A robot vacuum cleaner rests its nose on one small swivelling roller, and we need the core of that roller. It turns on a fixed 3 mm steel axle between two cheeks 23.1 mm apart, carries about 8 N and runs at up to 220 rpm among grit and hair. A soft black tread is moulded over it afterwards. The finished roller is a barrel 22 mm wide, 25 mm in diameter at the crown and about 20 mm at the ends, and the tread must not slip round. An infrared sensor looks at the surface 6 mm to one side of the middle and has to count three light marks per turn, to tell whether the robot is really moving. We build 300,000 robots a year, with one roller each.

White acetal suits both jobs: it runs dry on steel, and it shows up against a black tread. It is injection moulded and parted at its middle, with steps at the lugs.

The body is 17 mm in diameter. On each side three lugs, 5 mm wide, rise from it to the barrel's surface. They key the tread against slipping, and their bare ends are the marks. Both sides have a set, so the roller can go in either way round. The lugs begin 2 mm from the middle, and a flat parting would trap their inner faces. So the parting steps to each of these faces, and the two sets are staggered by 60° to make room for the steps.

The bore is 3.2 mm over the middle 8 mm and opens slightly toward the ends, which lets the mould's pins draw. The pressure there is 8 N / (3 × 8 mm) = 0.3 MPa. The hub stands 0.4 mm proud on each side, 22.8 mm overall, so only its small ends can rub on the cheeks.

Deep recesses leave a 2 mm web and an outer wall of about 2 mm, which avoids sink marks there. The lugs stay solid and 5 mm thick, so their ends will sink a little. The tread's mould must be fitted to moulded cores, sunk ends included, or black flash will creep over the marks. The gate sits on a small tab 11.8 mm from the axis, which the tread buries.

The part in FreeCAD (millimetres):

```python
"""Caster roller."""

import math
import FreeCAD as App
import Part
from FreeCAD import Vector

DRAFT = 0.6
SIDES = (1, -1)  # the two ways along the roller's axis, which is z here, from its middle at z = 0
CASTER_D = 25
CASTER_W = 22
CASTER_AXLE = (3, 32)
CASTER_CORE_D, CASTER_MARKS, CASTER_MARK_W, CASTER_MARK_FROM = 17, 3, 5, 2
CASTER_TAB = (11.8, 2, 1.2)  # reach, width and height of the tab that takes the core's gate, under the tread
RUN = 0.2
LEAD_IN = 0.3


def disc(diameter, start, end, taper=DRAFT):
    """A round prism from the level start, where it has its size, to end, narrowing on the way."""
    r0 = diameter / 2
    r1 = r0 - abs(end - start) * math.tan(math.radians(taper))
    if end < start:
        start, end, r0, r1 = end, start, r1, r0
    if not taper:
        return Part.makeCylinder(r0, end - start, Vector(0, 0, start))
    return Part.makeCone(r0, r1, end - start, Vector(0, 0, start))


def seat(shape, diameter, mouth, bottom, land):
    """A bore that has its size over a land at the bottom, is drafted above it, and has a lead-in chamfer."""
    top = bottom + math.copysign(land, mouth - bottom)
    shape = shape.cut(disc(diameter, top, mouth, -DRAFT))
    shape = shape.cut(disc(diameter, bottom, top, 0))
    return shape.cut(disc(diameter + 2 * LEAD_IN, mouth, mouth + math.copysign(LEAD_IN + 0.1, bottom - mouth), 45))


def caster_barrel():
    r, w = CASTER_D / 2, CASTER_W / 2
    low, high = Vector(r - 2.4, 0, -w), Vector(r - 2.4, 0, w)
    crown = Part.Arc(low, Vector(r, 0, 0), high).toShape()
    sides = Part.makePolygon([high, Vector(0, 0, w), Vector(0, 0, -w), low])
    profile = Part.Face(Part.Wire([crown] + sides.Edges))
    return profile.revolve(Vector(0, 0, 0), Vector(0, 0, 1), 360)


def caster_marks(side):
    x = CASTER_CORE_D / 2 - 1
    z0, z1 = side * CASTER_MARK_FROM, side * CASTER_W / 2
    y0 = CASTER_MARK_W / 2
    y1 = y0 - abs(z1 - z0) * math.tan(math.radians(DRAFT))
    profile = Part.makePolygon([Vector(x, -y0, z0), Vector(x, y0, z0), Vector(x, y1, z1), Vector(x, -y1, z1), Vector(x, -y0, z0)])
    mark = Part.Face(profile).extrude(Vector(CASTER_D - x, 0, 0))
    return [mark.rotated(Vector(0, 0, 0), Vector(0, 0, 1), 360 * (k + (side > 0) / 2) / CASTER_MARKS - 90) for k in range(CASTER_MARKS)]


def caster_spokes():
    """The white core; its lugs key the tread, and their ends are the marks that the sensor counts."""
    solids = []
    for side in SIDES:
        solids.append(disc(CASTER_CORE_D, 0, side * CASTER_W / 2))
        solids += caster_marks(side)
    reach, width, height = CASTER_TAB
    solids.append(Part.makeBox(reach, width, height, Vector(-reach, -width / 2, 0)))
    return solids[0].multiFuse(solids[1:]).removeSplitter()


def make_caster_roller():
    w = CASTER_W / 2
    part = caster_spokes().common(caster_barrel())
    for side in SIDES:
        hub = disc(6.2, side * w, side, -1)
        part = part.cut(disc(CASTER_CORE_D - 4, side * w, side, 1).cut(hub))
        part = part.fuse(disc(6.2, side * w, side * (w + 0.4), 0))
        part = seat(part, CASTER_AXLE[0] + RUN, side * (w + 0.4), 0, 4)
    return part.removeSplitter()


result = make_caster_roller()
Part.show(result)
```
